The rear shell of a toy bird stands off its body on two rows of blocks, three in each, and every block must move the same joint 9 mm farther back. In front, measured from the joint's face, it meets a plate of 12 × 12 × 1.8 mm on a 6 mm square pillar 2.5 mm long, with ribs 0.27 mm high. Behind, it meets a T-slot with lips 6.04 mm apart and 2.4 mm thick, over a space of 12.04 × 1.84 mm. The blocks slide on from above by hand, with no more than 50 N to close or open. Shell and tail weigh less than 100 g together and hang about 50 mm behind the body, so handling is the harder load. That makes 180,000 blocks a year.

Weight hardly matters: half of 100 g at 50 mm is 0.025 N m, or 2 N at the edges of a 12 mm plate. What counts is that the joint clicks and comes apart again many times.

The block is 17.8 mm square, with the T-slot in front and the matching plate on its back. Slits 11.4 mm long free the slot's lips, which spring 0.25 mm as the ribs pass. I expect about 15 N on and 40 N off, to be tested.

Between slot and rear face there would be over 4 mm of solid ABS. A flat pocket, about 1.5 mm high, splits it into two walls. The rear one is about 1.5 mm thick; the front one thins from 1.5 mm at its inner end to 1.2 mm at the mouth, as slot and pocket both widen that way. The pocket opens to the same side as the slot, so one slide forms both. Two more slides close round the rear pillar, which has a 3.4 mm bore to keep its walls thin.

The model, in CadQuery:

```python
"""Spacer block. A T-slot in front, a slide plate behind.
The joint's face is z = 0; z points to the front, and x, toward which the slot opens, points down."""

import math
import cadquery as cq

P = 6  # hole pitch
GAP = 0.1  # every face stands this far inside its line of the grid
HOLE = 3.8
THIN = P / 2  # depth of the holes in the lips
DRAFT, SLIDE_DRAFT = 1, 0.6
PLATE, PLATE_T, PILLAR, PILLAR_H, PLATE_BORE = 12, 1.8, 6, 2.5, 3.4
DETENT, DETENT_ROOT, DETENT_CREST, LIP_PLAY = 0.27, 0.7, 0.3, 0.02  # about 15 N on and 40 N off
LIP_CREST, LIP_RAMP, LIP_ROUND = 1.2, 3, 1.2  # where a lip's crest and its lead-in end; the radius at its mouth
SPRING_X, SPRING_Y = (-3.7, 7.7), (4.4, 5.4)  # slits let the lips spring; long, and in every slot, to keep them under 1.5% strain
RELIEF_END, RELIEF = -4.6, 1  # frees the inner end of each lip
SEAT_FROM, SEAT_PLAY, SEAT_LEAD = 5.4, 0.02, 10  # the lands that hold a seated plate: inner edge, play a side, angle of their lead-in
WAY_LENGTH = 45
SOCKET = 3 * P - 2 * GAP  # square of a block that has a T-slot
BLOCK_SLIT, SEAT_SLIT_X, SIDE_SLIT_Z = (5, 1), -6.1, -3.3  # slits in a block's face and sides
SPACER_DEPTH = 9


def lean(depth, angle=SLIDE_DRAFT):
    return depth * math.tan(math.radians(angle))


def drafted(x, z, wide, high, deep, draft=SLIDE_DRAFT):
    """A block that stands on the plane at x and narrows toward -x."""
    place = cq.Plane(origin=(x, 0, z), xDir=(0, 1, 0), normal=(-1, 0, 0))
    return cq.Workplane(place).rect(wide, high).extrude(deep, taper=draft)


def slide_plate():
    """The male half of the slide joint, behind the block."""
    foot = cq.Workplane("XY", origin=(0, 0, GAP - SPACER_DEPTH))
    male = foot.rect(PILLAR, PILLAR).extrude(-PILLAR_H - GAP)
    root, crest = PILLAR / 2, PILLAR / 2 + DETENT
    detents = (
        foot.polyline([
            (root, -DETENT_ROOT), (crest, -DETENT_CREST), (crest, DETENT_CREST), (root, DETENT_ROOT),
            (-root, DETENT_ROOT), (-crest, DETENT_CREST), (-crest, -DETENT_CREST), (-root, -DETENT_ROOT),
        ])
        .close()
        .extrude(-PILLAR_H - GAP)
    )
    plate = (
        cq.Workplane("XY", origin=(0, 0, -SPACER_DEPTH - PILLAR_H - PLATE_T / 2))
        .box(PLATE, PLATE, PLATE_T)
        .edges("|Z")
        .fillet(1)
    )
    return male.union(detents).union(detents.rotate((0, 0, 0), (0, 0, 1), 90)).union(plate)


def plate_way():
    """The wide part of a T-slot: under the face z = 0, seated at the origin, open toward +x.
    It is drafted, but for lands round both edges of the seated plate, which leave it 0.2 degrees to rock."""
    length = WAY_LENGTH + PLATE / 2 + GAP
    grown, middle = 2 * (GAP + lean(length)), -PILLAR_H - PLATE_T / 2
    run_in = WAY_LENGTH - PLATE / 2
    flared = 2 * (SEAT_PLAY + lean(run_in, SEAT_LEAD))
    return (
        cq.Workplane("XY", origin=(0, 0, middle))
        .box(2 * PLATE, PLATE + 2 * SEAT_PLAY, PLATE_T + 2 * SEAT_PLAY)
        .union(drafted(WAY_LENGTH, middle, PLATE + flared, PLATE_T + flared, run_in, SEAT_LEAD))
        .union(
            cq.Workplane("XY", origin=(-PLATE, 0, -P))
            .box(WAY_LENGTH + PLATE, 2 * SEAT_FROM, P, centered=(False, True, False))
        )
        .intersect(drafted(WAY_LENGTH, middle, PLATE + grown, PLATE_T + grown, length))
    )


def pillar_way(mouth=SOCKET / 2):
    """The narrow part of a T-slot. Its lips close on the pillar, a notch in each takes a detent, and they are rounded at the mouth."""
    tight = PILLAR / 2 + LIP_PLAY
    free = tight + DETENT
    back, turn = -free - GAP, RELIEF_END + RELIEF / 2
    c30, s30 = math.cos(math.radians(30)), 0.5
    entry_x, entry_y = mouth - LIP_ROUND, free + LIP_ROUND
    flare_y = entry_y - LIP_ROUND * s30 + 0.6 * c30
    return (
        cq.Workplane("XY", origin=(0, 0, 0.5))
        .moveTo(back, 0)
        .lineTo(back, tight - RELIEF)
        .lineTo(turn, tight - RELIEF)
        .threePointArc((RELIEF_END, tight - RELIEF / 2), (turn, tight))
        .lineTo(-DETENT_ROOT - GAP, tight)
        .lineTo(-DETENT_CREST - GAP, free)
        .lineTo(DETENT_CREST + GAP, free)
        .lineTo(DETENT_ROOT + GAP, tight)
        .lineTo(LIP_CREST, tight)
        .lineTo(LIP_RAMP, free)
        .lineTo(entry_x, free)
        .threePointArc(
            (entry_x + LIP_ROUND * s30, entry_y - LIP_ROUND * c30),
            (entry_x + LIP_ROUND * c30, entry_y - LIP_ROUND * s30),
        )
        .polarLine(0.6, 60)
        .lineTo(WAY_LENGTH, flare_y + lean(WAY_LENGTH))
        .lineTo(WAY_LENGTH, 0)
        .close()
        .extrude(-0.5 - PILLAR_H)
        .mirror("XZ", union=True)
    )


def spring_slits():
    """They leave the edge of each lip as a beam, which a detent pushes aside by 0.25."""
    return (
        cq.Workplane("XY")
        .pushPoints([(sum(SPRING_X) / 2, s * sum(SPRING_Y) / 2) for s in (-1, 1)])
        .slot2D(SPRING_X[1] - SPRING_X[0], SPRING_Y[1] - SPRING_Y[0])
        .extrude(-PILLAR_H)
    )


def lip_holes():
    """A hole through each lip of a T-slot. It ends at the slit, and leaves the spring whole"""
    return (
        cq.Workplane("XY")
        .pushPoints([(0, -P), (0, P)])
        .circle(HOLE / 2)
        .extrude(-THIN)
        .cut(cq.Workplane("XY").box(P, sum(SPRING_Y), 2 * THIN))
    )


def seat_slit():
    """In a block's face, behind the seat."""
    long, wide = BLOCK_SLIT
    return cq.Workplane("XY").center(SEAT_SLIT_X, 0).rect(wide, long).extrude(-PILLAR_H)


def side_slits():
    """Through a block's sides, into the T-slot."""
    long, wide = BLOCK_SLIT
    return cq.Workplane("XY", origin=(0, 0, SIDE_SLIT_Z)).box(long, SOCKET, wide)


def slotted_face(depth, radius=3):
    """A square block under z = 0, drafted both ways from its middle."""
    middle = (0, 0, -depth / 2)
    outline = cq.Sketch().rect(SOCKET, SOCKET).vertices().fillet(radius)
    return (
        cq.Workplane("XY", origin=middle)
        .placeSketch(outline)
        .extrude(depth / 2 - GAP, taper=DRAFT)
        .mirror("XY", middle, union=True)
    )


def spacer_pocket():
    return drafted(WAY_LENGTH / 2, -6.6, 12, 2.0, WAY_LENGTH / 2 + 7)


plate_bore = (
    cq.Workplane("XY", origin=(0, 0, -SPACER_DEPTH - PILLAR_H - PLATE_T))
    .circle(PLATE_BORE / 2)
    .extrude(PILLAR_H + PLATE_T, taper=DRAFT)
)

result = (
    slotted_face(SPACER_DEPTH)
    .cut(plate_way())
    .cut(pillar_way())
    .cut(spring_slits())
    .cut(lip_holes())
    .cut(seat_slit())
    .cut(side_slits())
    .cut(spacer_pocket())
    .union(slide_plate())
    .cut(plate_bore)
)
```
